Right forearm and fist of a toy robot, split down the middle: this half faces the body. From the elbow axis and the split plane, the upper arm leaves 6 mm of width for this half, and a hub of up to 8.3 mm passes through it. On the cheek beside it sits an O-ring, 8.5 mm bore and 2.5 mm cord, which needs squeezing to 2 mm to hold the pose. A 3.6 mm peg, 9.6 mm from the axis, has to stop the elbow after 90° of bend. The fist ends 99 mm below the axis and holds a shield of 25 g by a 7.2 mm square peg, 12 mm long, pushed in from the front at 84 mm. A child may hang the whole robot, 9 N, from the fist; half of the stop's load falls on this half. Yearly need: 100,000.

The elbow decides the top end. A flat round tongue, 27 mm across and 5.8 mm thick in this half, fills the gap with 0.2 mm to spare, and its face presses the O-ring to 2 mm. The bore is 8.6 mm, so the hub turns freely and the ring alone holds the pose.

The stop peg runs in a curved slot through the tongue's wall. With 9 N at 99 mm the stop takes 93 N, so 46 N here; on 3.6 x 1.5 mm that is 8.6 MPa, easy for ABS.

The socket for the shield lies in the split, half in each part, so it needs no slide. It is 7.4 to 7.5 mm high and 13 mm deep, and has its own 1.5 mm walls above, below and behind the peg inside the hollow fist. Sideways the fist's front wall, some 2 mm thick, can't guide the peg alone: behind it the socket is open to the outer skin, and the shield would swing more than 5° to each side. So a 1 mm rib crosses the socket, 10 mm behind its mouth; it stands on the skin and ends 3.8 mm from the split. The outer half's designer is asked for the same rib, and the two hold the swing to 2°. The socket doesn't grip a plain peg, which has 0.2 to 0.3 mm of play: the shield would drop out when a raised arm turns the socket downward. So the shield's designer is asked for a level slit in the peg, 1.2 mm wide and 10 mm deep, with its two legs spread to 7.6 mm over top and bottom and bevelled at their tips. The socket presses each leg in by 0.1 mm, which takes some 10 N in ABS; at a friction of 0.3 the two hold with some 6 N, or 3 N if creep takes half, against the shield's 0.25 N. Four screws go in from this side, out of sight against the body. Inside corners round the socket and two of the screws have a 0.7 mm radius, because that is where a dropped arm would crack. At the other two screws, in the fin and just above the wrist, the radius is 0.3 mm: in the fin, no more level skin than that is left beside the screw's tube.

The part in build123d (millimetres):

```python
"""Forearm inner, as it lies in its mould: u, v and h are x, y and z.

The origin is on the elbow's axis, which is z, in the split plane (the seam, z = 0). The fist points to -y, the arm's front is at -x and the robot's body at +z."""

import math
from bisect import bisect
from collections import defaultdict
from functools import cache
from itertools import accumulate
from build123d import *

def rect(u0, u1, v0, v1):
    return [(u0, v0), (u1, v0), (u1, v1), (u0, v1)]


WALL = 1.5
DRAFT = 1
RIB_DRAFT = 0.6
COVE, TIGHT_COVE, FINE_COVE = 0.7, 0.4, 0.3  # the radius of inside corners
PLAY = 0.2
PILOT_D, CLEAR_D, BOSS_D, WELL_D, TUBE_D = 2.05, 2.8, 5.2, 5.5, 8.1
SCREW_FLOOR, SPIGOT = 2, 1
ELBOW_BEND = 90
TONGUE_D = 27
TONGUE_H = 5.8
PIVOT_D = 8.4
ELBOW_STOP_R = 9.6
ELBOW_STOP_D = 3.6
FOREARM = [(-66, -14, 14, 13.5, 3), (-52, -16, 16, 15, 3), (-34, -17.5, 17, 16, 3), (-22, -17, 17, 15, 3), (-15.3, -13, 13, 12.5, 3)]
FOREARM_PADS = [[(-43, -17, -5, 6.5, 2.4), (-36, -21, -2, 11.5, 2.4), (-28, -21.5, -2, 12, 2.4), (-20, -17.5, -5, 6.5, 2.4)], [(-61, -16, -5, 9, 2.6), (-52, -19, -2, 11, 2.6), (-41, -18, -4, 9, 2.6)]]
WRIST_BAND = (-69, -60)
FIST, FIST_H, SOCKET_V, SOCKET = [(-12.5, -63), (-16, -84), (-14, -95), (-7, -99), (13, -97), (15, -80), (11.5, -63)], 14.5, -84, 7.5
FOREARM_FIN = [(12, -48), (29, -30), (29, -14), (12, -22)]
FOREARM_SCREWS = [(-9, -24, 2), (22, -24.5, -1), (0, -56, 3), (5, -91, 2)]
CUFF_CORNERS = [(0, -68, 15), (8, -62, 15)]
SCREW_CORNERS = [(25, -27.5, 6), (3, -53, 13)]  # at the screws in the fin and above the wrist
FOREARM_CORNERS = [(-5, -3, 4), (-6, -89, 12), (-6, -79, 11), (-9, -88, 12), (-9, -80, 12), (-7, -84, 12), (-5, -84, 12), (-4, -88, 12), (-4, -80, 12), (-3, -84, 12), (-12, -27, 12), (2, -94, 13)]


def slope(degrees):
    return math.tan(math.radians(degrees))


def polar(radius, degrees, about=(0, 0)):
    return about[0] + radius * math.cos(math.radians(degrees)), about[1] + radius * math.sin(math.radians(degrees))


def inset(points, by):
    """An outline with its edges moved inward, all alike or each by its own amount."""
    count = len(points)
    by = by if isinstance(by, list) else [by] * count
    hand = math.copysign(1, sum(a[0] * b[1] - b[0] * a[1] for a, b in zip(points, points[1:] + points[:1])))
    inward = [Vector(a[1] - b[1], b[0] - a[0]).normalized() * hand for a, b in zip(points, points[1:] + points[:1])]
    out = []
    for k, p in enumerate(points):
        m, n = inward[k - 1], inward[k]
        det = m.X * n.Y - m.Y * n.X
        move = n * by[k] if abs(det) < 1e-6 else Vector(by[k - 1] * n.Y - by[k] * m.Y, by[k] * m.X - by[k - 1] * n.X) / det
        out.append((p[0] + move.X, p[1] + move.Y))
    return out


def outline(points, r=0):
    """A closed wire through points, its corners rounded by r, one radius or a list."""
    points = [Vector(p) for p in points]
    corners = []
    for k, (p, radius) in enumerate(zip(points, r if isinstance(r, list) else [r] * len(points))):
        back, on = points[k - 1] - p, points[(k + 1) % len(points)] - p
        half = math.radians(back.get_angle(on)) / 2
        if not radius or half > 1.56:
            corners.append([p])
            continue
        run = min(radius / math.tan(half), 0.48 * back.length, 0.48 * on.length)
        back, on = back.normalized(), on.normalized()
        corners.append([p + back * run, p + (back + on).normalized() * run * math.tan(half) * (1 / math.sin(half) - 1), p + on * run])
    edges = []
    for corner, after in zip(corners, corners[1:] + corners[:1]):
        edges += [Edge.make_three_point_arc(*corner)] if len(corner) > 1 else []
        edges.append(Edge.make_line(corner[-1], after[0]))
    return Wire(edges)


def facet(a, b=None, c=None):
    """The plane through three points (u, v, h), or the level one at a height."""
    if b is None:
        return a if isinstance(a, Plane) else Plane.XY.offset(a)
    normal = (Vector(b) - Vector(a)).cross(Vector(c) - Vector(a))
    return Plane(a, z_dir=normal * math.copysign(1, normal.Z))


def height(plane, u, v):
    n, o = plane.z_dir, plane.origin
    return o.Z - (n.X * (u - o.X) + n.Y * (v - o.Y)) / n.Z


def lofted(wires, ruled=True):
    """A loft whose flat faces are true planes."""
    solid = Solid.make_loft(wires, ruled)
    flat = [f for f in solid.faces() if f.geom_type == GeomType.BSPLINE and f.is_planar]
    return Solid(Shell([Face(f.outer_wire()) if f in flat else f for f in solid.faces()])) if flat else solid


def prism(points, h0, h1, r=0, draft=0):
    """An outline at h0, drawn up to h1; it narrows by the draft."""
    lean = (h1 - h0) * slope(draft)
    if not draft:
        return Solid.extrude(Face(outline([(*p, h0) for p in points], r)), (0, 0, h1 - h0))
    return lofted([outline([(*p, h0) for p in points], r), outline([(*p, h1) for p in inset(points, lean)], r and max(r - lean, 0.2))])


def sliced(solid, tops, edge, base, sharp):
    for top in tops:
        solid = solid.split(top, Keep.BOTTOM)
    if edge:
        solid = solid.fillet(edge, [e for e in solid.edges() if (max if sharp else min)((e @ 0).Z, (e @ 1).Z) > base + 0.01])
    return solid


def block(points, *tops, edge=0, t=0):
    """A faceted form on the seam: an outline, drafted and sliced by planes, all edges rounded. t: how far inside its skin."""
    base, tops = -1 if t > 0 else 0, [facet(p).offset(-t) for p in tops]
    solid = prism(inset(points, t + base * slope(DRAFT)), base, max(min(height(p, *q) for q in points) for p in tops) + 25, 0, DRAFT)
    return sliced(solid, tops, edge and max(edge - t, 0.5), base, True)


def pad(points, top, r=0, edge=0, base=0, draft=DRAFT):
    """A detail with this outline at its level or slanted top, drafted down to its base."""
    plane = facet(top)
    high = max(height(plane, *p) for p in points)
    slanted = plane.z_dir.Z < 0.99999
    lean = (high - base) * slope(draft)
    solid = prism(inset(points, -lean), base, high + slanted, r and r + lean, draft)
    return sliced(solid, [plane] * slanted, edge, base, False)


def turned(profile, r=0, arc=360):
    """A profile of (radius, length) revolved about z."""
    return Solid.revolve(Face(outline([(p[0], 0, p[1]) for p in profile], r)), arc, Axis.Z)


def lathe_profile(profile, t):
    """A profile of (radius, length[, corner radius]) closed on its axis and moved t inside its skin."""
    points = [p[:2] for p in profile]
    points = [(0, points[0][1])] * bool(points[0][0]) + points + [(0, points[-1][1])] * bool(points[-1][0])
    radii = [0] * bool(profile[0][0]) + [max(p[2] - t, 0.3) if len(p) > 2 else 0 for p in profile] + [0] * bool(profile[-1][0])
    return [(max(p[0], 0) if 0 < k < len(points) - 1 else 0, p[1]) for k, p in enumerate(inset(points, [t] * (len(points) - 1) + [0]))], radii


def stud(at, *profile, t=0):
    """A round detail along the pull, from its foot up: (radius, h[, corner radius]); it is drafted on down to the seam."""
    foot = (profile[0][0] + (profile[0][1] + 3 * (t > 0)) * slope(DRAFT), -3 * (t > 0))
    return turned(*lathe_profile([foot, *profile], t)).rotate(Axis.Z, 37).moved(Pos(*at))


def rod(at, d, h0, h1, draft=0):
    """A cylinder along the pull, d across at h0; it narrows toward h1 by the draft."""
    plane = Plane((*at, h0), (0.8, 0.6, 0), (0, 0, math.copysign(1, h1 - h0)))
    if not draft:
        return Solid.make_cylinder(d / 2, abs(h1 - h0), plane)
    return Solid.make_cone(d / 2, d / 2 - abs(h1 - h0) * slope(draft), abs(h1 - h0), plane)


def section(v, u0, u1, high, n, base, tilt):
    """Half of a sculpted section at v: u0 to u1 wide, high above the seam; n is 2 for an ellipse and 6 for nearly square."""
    half, rise = (u1 - u0) / 2, high - base
    lean = min(slope(1.5) * rise, 0.5 * half)
    fine = []
    for k in range(201):
        c, s = math.cos(k * math.pi / 200), math.sin(k * math.pi / 200) ** (2 / n) if 0 < k < 200 else 0
        fine.append(Vector(u0 + half + (half - lean * s) * math.copysign(abs(c) ** (2 / n), c), v + tilt * rise * s, base + rise * s))
    run = [0, *accumulate((b - a).length for a, b in zip(fine, fine[1:]))]
    spots = [(bisect(run, s := run[-1] * k / 12) - 1, s) for k in range(1, 12)]
    points = [fine[0], *(fine[i] + (fine[i + 1] - fine[i]) * ((s - run[i]) / (run[i + 1] - run[i])) for i, s in spots), fine[-1]]
    ways = [Vector(-lean, way * tilt * rise, way * rise).normalized() * (run[-1] / 12) for way in (1, -1)]
    return Wire([Edge.make_spline(points, ways, parameters=list(range(13)), scale=False), Edge.make_line(fine[-1], fine[0])])


def even(rows, count):
    """Rows at even steps, on curves that pass through the given ones and never overshoot them."""
    steps = [math.hypot(b[0] - a[0], max(abs(q - p) for p, q in zip(a[1:4], b[1:4]))) for a, b in zip(rows, rows[1:])]
    rates = [[(q - p) / s for p, q in zip(a, b)] for a, b, s in zip(rows, rows[1:], steps)]
    slopes = [rates[0], *([2 * p * q / (p + q) if p * q > 0 else 0 for p, q in zip(a, b)] for a, b in zip(rates, rates[1:])), rates[-1]]
    out = []
    for i in range(count):
        s, k = i * sum(steps) / (count - 1), 0
        while k < len(steps) - 1 and s > steps[k]:
            s, k = s - steps[k], k + 1
        f, h = s / steps[k], steps[k]
        out.append([(1 + 2 * f) * (1 - f) ** 2 * a + f * (1 - f) ** 2 * h * p + f * f * (3 - 2 * f) * b + f * f * (f - 1) * h * q for a, b, p, q in zip(rows[k], rows[k + 1], slopes[k], slopes[k + 1])])
    return out


def body(rows, t=0, low=0, top=0):
    """A smooth form on the seam, lofted upward through rows (v, u0, u1, h, n). low, top: the depth of a domed end, 0 for a flat one, None for an open one."""
    near = [(rows[max(k - 1, 0)], rows[min(k + 1, len(rows) - 1)]) for k in range(len(rows))]
    rows = [[r[0], *(r[i] + t * min(math.hypot(1, (b[i] - a[i]) / (b[0] - a[0])), 1.6) * (1 if i == 1 else -1) for i in (1, 2, 3)), r[4]] for r, (a, b) in zip(rows, near)]
    for way, depth in ((1, low), (-1, top)):
        (v, u0, u1, high, n), *rest = rows[::way]
        v += way * (-(t > 0) if depth is None else t)
        mid, half = (u0 + u1) / 2, (u1 - u0) / 2
        cap = [[v + way * (depth - t) * (1 - math.sqrt(1 - f * f)), mid - half * f, mid + half * f, high * f, n] for f in (0.15, 0.3, 0.5, 0.7, 0.85, 0.95, 1)] if depth else [[v, u0, u1, high, n]]
        rows = (cap + rest)[::way]
    rows = even(rows, min(len(rows) + 4, 16))
    tilts = [slope(DRAFT), *[0] * (len(rows) - 2), -slope(DRAFT)]
    return lofted([section(*r, -1 if t > 0 else 0, tilt) for r, tilt in zip(rows, tilts)], ruled=False)


def tower(levels, r, t=0, low=0, top=0):
    """A form on the seam with straight flanks, through levels (v, [(u, h), ...]) whose corners are rounded by r. low, top: None for an open end."""
    wires, base = [], -1 if t > 0 else 0
    for k, (v, points) in enumerate(levels):
        way = 1 if k == 0 else -1 if k == len(levels) - 1 else 0
        v += way * (-(t > 0) if (low if way > 0 else top) is None else t)
        points = inset([(points[0][0], base), *points[1:-1], (points[-1][0], base)], [t] * (len(points) - 1) + [0])
        wires.append(outline([(u, v + way * h * slope(RIB_DRAFT), h) for u, h in points], [0, *[max(r - t, 0.5)] * (len(points) - 2), 0]))
    return lofted(wires)


def fused(*solids):
    return solids[0].fuse(*solids[1:]) if len(solids) > 1 else solids[0]


def common(solid, *others):
    """What a solid shares with others that don't touch each other."""
    return list(solid.intersect(Compound(list(others))).solids())


def notch(points, high, r=0):
    """An opening in the seam."""
    return prism(points, -1, high, r, RIB_DRAFT)


def cored(at, d, *levels, draft=RIB_DRAFT):
    """A hole along the pull, through four rising levels: a straight seat between the middle two, and drafted outward from it."""
    low, foot, top, high = levels
    r, lean = d / 2, slope(draft)
    profile = [(0, low), (r + (foot - low) * lean, low), (r, foot), (r, top), (r + (high - top) * lean, high), (0, high)]
    return turned(list(dict.fromkeys(profile))).rotate(Axis.Z, 37).moved(Pos(*at))


def pilot(at, mouth, floor):
    return rod(at, PILOT_D + 0.08, mouth, floor, RIB_DRAFT)


def screw_boss(at, end=0, high=50):
    return rod(at, BOSS_D, end, high, -RIB_DRAFT).cut(pilot(at, end - 1, min(high + 1, end + 19)))


def screw_tube(at, reach=0, high=50):
    return rod(at, TUBE_D, -reach - SPIGOT, high, -RIB_DRAFT)


def screw_well(at, reach=0, high=50):
    """The counterbore, the clearance hole and the recess that centres the other half's boss."""
    floor, rim, clear, seat = SCREW_FLOOR - reach, WELL_D / 2, CLEAR_D / 2, BOSS_D / 2 + 0.1
    return turned([(0, -reach - 2), (seat, -reach - 2), (seat, -reach), (clear, -reach), (clear, floor), (rim, floor), (rim + (high - floor) * slope(RIB_DRAFT), high), (0, high)]).rotate(Axis.Z, 37).moved(Pos(*at))


def fastening(screws, heads):
    """Ribs and holes for screws (u, v, how far the joint lies inside the half without the heads)."""
    if heads:
        return [screw_tube(s[:2], s[2]) for s in screws], [screw_well(s[:2], s[2]) for s in screws]
    return [screw_boss(s[:2], s[2]) for s in screws], []


def join(*solids):
    add(list(solids), clean=False)


def cut(*solids):
    if solids:
        add(list(solids), clean=False, mode=Mode.SUBTRACT)


def hollow(room, *ribs):
    """Shells the piece, leaving its ribs and bosses; some of them reach over the seam."""
    cut(*(room.cut(*ribs) if ribs else room).solids())
    over = [r.split(Plane.XY, Keep.BOTTOM) for r in ribs if r.bounding_box().min.Z < -0.01]
    if over:
        join(*over)


def cove(piece, points, r=COVE):
    """Rounds the sharp inside corner nearest to each point, as far as it runs on without a kink."""
    solid, sides = piece.part.solid(), defaultdict(list)
    for face in solid.faces():
        for edge in face.edges():
            sides[edge].append((face, edge))
    boxes = [(e, *box.min, *box.max) for e in sides if len(sides[e]) == 2 for box in [e.bounding_box(optimal=False)]]

    @cache
    def is_hollow(edge):
        (a, along), (b, _) = sides[edge]
        return edge.length > 0.05 and a.normal_at(edge @ 0.5).cross(b.normal_at(edge @ 0.5)).dot(along % 0.5) < -0.3

    def near(u, v, h, by):
        return ShapeList(e for e, u0, v0, h0, u1, v1, h1 in boxes if u0 - by < u < u1 + by and v0 - by < v < v1 + by and h0 - by < h < h1 + by and is_hollow(e))

    picked = list(dict.fromkeys(near(*p, 3).sort_by_distance(p)[0] for p in points))
    for edge in picked:
        for end, way in ((edge @ k, edge % k) for k in (0, 1)):
            picked += [e for e in near(*end, 0.01) if e not in picked and any((e @ k - end).length < 0.01 and abs(way.dot(e % k)) > 0.9 for k in (0, 1))]
    add(solid.fillet(r, picked), clean=False, mode=Mode.REPLACE)


def tongue(t):
    return [stud((0, 0), (TONGUE_D / 2 - 0.15, TONGUE_H, 0.6), t=t), block([(-9.5, -22), (11, -22), (11, -5), (-9.5, -5)], TONGUE_H - 0.1, t=t)]


def tongue_holes():
    """The pivot's bore, and the arc whose ends stop the elbow."""
    d = ELBOW_STOP_D + 0.1
    arc = turned(rect(ELBOW_STOP_R - d / 2 - 0.05, ELBOW_STOP_R + d / 2 + 0.05, TONGUE_H - 2.6, 10), 0, ELBOW_BEND).rotate(Axis.Z, -90)
    return [cored((0, 0), PIVOT_D + PLAY, -1, TONGUE_H - 2.6, 9, 10), arc, *[rod(polar(ELBOW_STOP_R, a - 90), d, TONGUE_H - 2.6, 10) for a in (0, ELBOW_BEND)]]


def tongue_hub():
    return rod((0, 0), PIVOT_D + 3, 0, 10, -RIB_DRAFT)


def socket(t=0):
    """Takes the shield's square peg."""
    return notch(rect(-20, -3 + t, SOCKET_V - SOCKET / 2 - t, SOCKET_V + SOCKET / 2 + t), SOCKET / 2 + t)


def socket_rib():
    """Guides the peg's side, 10 mm behind the socket's mouth; its ends lie in the socket's walls."""
    return prism(rect(-6.5, -5.5, SOCKET_V - SOCKET / 2 - 0.7, SOCKET_V + SOCKET / 2 + 0.7), SOCKET / 2 + 0.05, 30, 0, -RIB_DRAFT)


def forearm_form(outer, t=0):
    low, high = WRIST_BAND
    cuff = tower([(v, [(-17, 0), (-16.8, 9), (-11, 16.5), (11, 16.5), (16.8, 9), (17, 0)]) for v in (low, high)], 2, t)
    fist = block(FIST, facet((0, -66, FIST_H - 3), (9, -66, FIST_H - 3), (0, -97, FIST_H + 0.5)), edge=3.5, t=t)
    parts = [body(FOREARM, t), *[body(p, t) for p in FOREARM_PADS], cuff, fist, *tongue(t), block(FOREARM_FIN, 7.4, edge=1.5, t=t)]
    if outer:
        parts.append(block(rect(-9, 9, -59, -34), 19, facet((0, -34, 14.5), (9, -34, 14.5), (0, -43, 19)), edge=1.2, t=t))
    return fused(*parts)


outer = False

tubes, wells = fastening(FOREARM_SCREWS, not outer)
with BuildPart() as arm:
    join(forearm_form(outer))
    join(*[pad(rect(u, u + 5, v, -84.5), FIST_H + 1.4, 2, 1.2, 8) for u, v in ((-12.5, -95.5), (-6.7, -97)) if not outer], pad([(-16.6, -90.5), (-10, -90.5), (-10, -74), (-15.4, -74)], 8 if outer else 11.5, edge=0.8))
    join(pad(rect(-17.9, -14, WRIST_BAND[0] + 0.3, WRIST_BAND[1] - 0.3), 6.5, edge=0.4), pad(rect(-17.4, -11, -92, -88.8), 7 if outer else FIST_H + 2.2, edge=1.3))
    join(*common(body(FOREARM_PADS[0], -0.6), prism(rect(-30, -12, -31.7, -30.1), -1, 20, 0, DRAFT)))
    hollow(forearm_form(outer, WALL), *tubes, tongue_hub(), socket_rib(), prism(rect(-20, -3 + WALL, SOCKET_V - SOCKET / 2 - WALL, SOCKET_V + SOCKET / 2 + WALL), 0, 30, 0, -RIB_DRAFT).cut(prism(rect(-21, -3, SOCKET_V - SOCKET / 2, SOCKET_V + SOCKET / 2), -1, 31, 0, RIB_DRAFT)))
    cut(*wells, *tongue_holes(), socket())
    cove(arm, FOREARM_CORNERS)
    cove(arm, CUFF_CORNERS, TIGHT_COVE)
    cove(arm, SCREW_CORNERS, FINE_COVE)

result = arm.part
```
